The rotor cage of our two-pole motor needs a ring at each end to join its bars electrically. That makes two a motor and 4,000 a year.

Take the rotor core's end face and the shaft axis as datum. The ring lies against that face. Twenty copper bars, 4 mm across, stand out of it, evenly spaced on a 43.5 mm circle, and are silver-brazed to the ring. Inside, the hub of a balance ring is 35 mm across; 9 mm from the core it widens to a 46 mm disc. The ring must touch neither. The core outside is 49.4 mm, and nothing may stand beyond it, since the rotor is later ground there and passed through a 50 mm bore.

It turns at up to 24,000 rpm. With twenty bars and two poles, the ring carries 3.2 times the current of one bar. No cooling air reaches it.

Current sets the ring's section; the core and the hub limit its diameters. The material is copper: the bars are copper too, and any extra resistance would make heat where no air takes it away.

- **Section:** 6.1 mm high and 8 mm long, 49 mm². That is 3.9 times a bar's 12.6 mm² for 3.2 times its current, so the ring runs no harder than the bars. At 5 mm long it would have only 2.4 times.
- **Diameters:** 49.2 mm outside stays 0.1 mm a side below the core; 37 mm inside clears the hub by 1 mm a side. The disc is also 1 mm away.
- **Stress:** the mean radius runs at 54 m/s, so the hoop stress is 8,900 x 54² = 26 MPa.
- **Holes:** twenty of 4.1 mm, leaving 0.05 mm a side for the braze. Only 0.8 + 1.2 mm of ring remains beside each. Alone it would see 26 x 6.1 / 2 = 79 MPa, too much for softened copper, so the braze must fill every hole.

The rings are turned from tube and drilled.

CAD program (build123d, mm):

```python
"""End ring."""

import math
from build123d import *

BARS = 20
BAR_HOLE = 4.1
BAR_CIRCLE = 43.5
END_RING_OD, END_RING_ID, END_RING_L = 49.2, 37, 8


def on_circle(d, angles):
    return [(d / 2 * math.cos(math.radians(a)), d / 2 * math.sin(math.radians(a))) for a in angles]


def ring(outside, inside, length):
    return [(outside, 0), (outside, length)], [(inside, 0), (inside, length)]


def revolved(outside, inside):
    with BuildPart() as piece:
        with BuildSketch(Plane.XZ):
            Polygon(*[(d / 2, z) for d, z in (*outside, *inside[::-1])], align=None)
        revolve(axis=Axis.Z)
    return piece.part


BAR_PLACES = on_circle(BAR_CIRCLE, range(0, 360, 360 // BARS))

with BuildPart() as end_ring:
    add(revolved(*ring(END_RING_OD, END_RING_ID, END_RING_L)))
    with Locations(*BAR_PLACES):
        Hole(BAR_HOLE / 2)

result = end_ring.part
```
